Two of these hold down the front edge of a plastic motor cover on a driverless truck, 175 mm each side of its middle; screws hold only the cover's rear. The cover is 3 mm ABS. Its front edge stands 3 mm behind the rear edge of a steel console, and its underside there is about 19 mm above the console's top. The console's top sheet is 3 mm thick and free underneath for at least 25 mm in from its edge. The cover is pushed on forwards and drawn off backwards, by hand, and someone may pull its edge up with 200 N. No screw may show on the cover's top. The yearly need is 300.

With no screws allowed, the part is glued to the cover, so it is ABS too and takes the same cement. Its shape is one profile, 40 mm wide, whose top follows the cover's curved underside. At 300 a year I print it. Lying on its side, its layers run along the tongue, and bending doesn't pull them apart.

The tongue reaches 20 mm under the console's sheet with 0.3 mm of play, so the edge can't rattle far. Its tip is bevelled by 3 mm over 8 mm, which leads it in when the cover is pushed home. It is 8 mm thick: if one hook takes all 200 N at 19 mm from the root, the stress is 200 × 19 / (40 × 8² / 6) = 9 MPa, low for ABS. Behind the tongue the body runs on for about 50 mm under the cover, to give the glue its area.

CAD program (OpenSCAD, mm):

```openscad
// Hood hook.
// Glued under the hood's top; its tongue slides under the console.
// x runs backwards and z up from the floor: the console's rear edge is at x = 1337, its top at z = 1135. y = 0 is the hook's own middle.

$fn = 96;

CONSOLE_X = [1185, 1337];
CONSOLE_Z = 1135;
WIDTH = 40;

// The underside of the hood along the hook's top, as (x, z).
under = [[1344.153, 1153.6252], [1368.9647, 1152.0849], [1393.1798, 1150.3656]];
low = CONSOLE_Z - 3.3;

// Points of a quarter arc.
function arc(centre, r, start, end) =
    [for (k = [0 : $fn / 4])
        let (a = start + (end - start) * k / ($fn / 4))
        centre + r * [cos(a), sin(a)]];

module profile() {
    polygon(concat(
        under,
        arc([under[2].x - 6, low - 8 + 6], 6, 0, -90),
        [
            [CONSOLE_X[1] - 20, low - 8],
            [CONSOLE_X[1] - 20, low - 3],
            [CONSOLE_X[1] - 12, low],
        ],
        arc([under[0].x - 2, low + 2], 2, -90, 0)
    ));
}

module hood_hook() {
    rotate([90, 0, 0])
        linear_extrude(height = WIDTH, center = true)
            profile();
}

hood_hook();
```
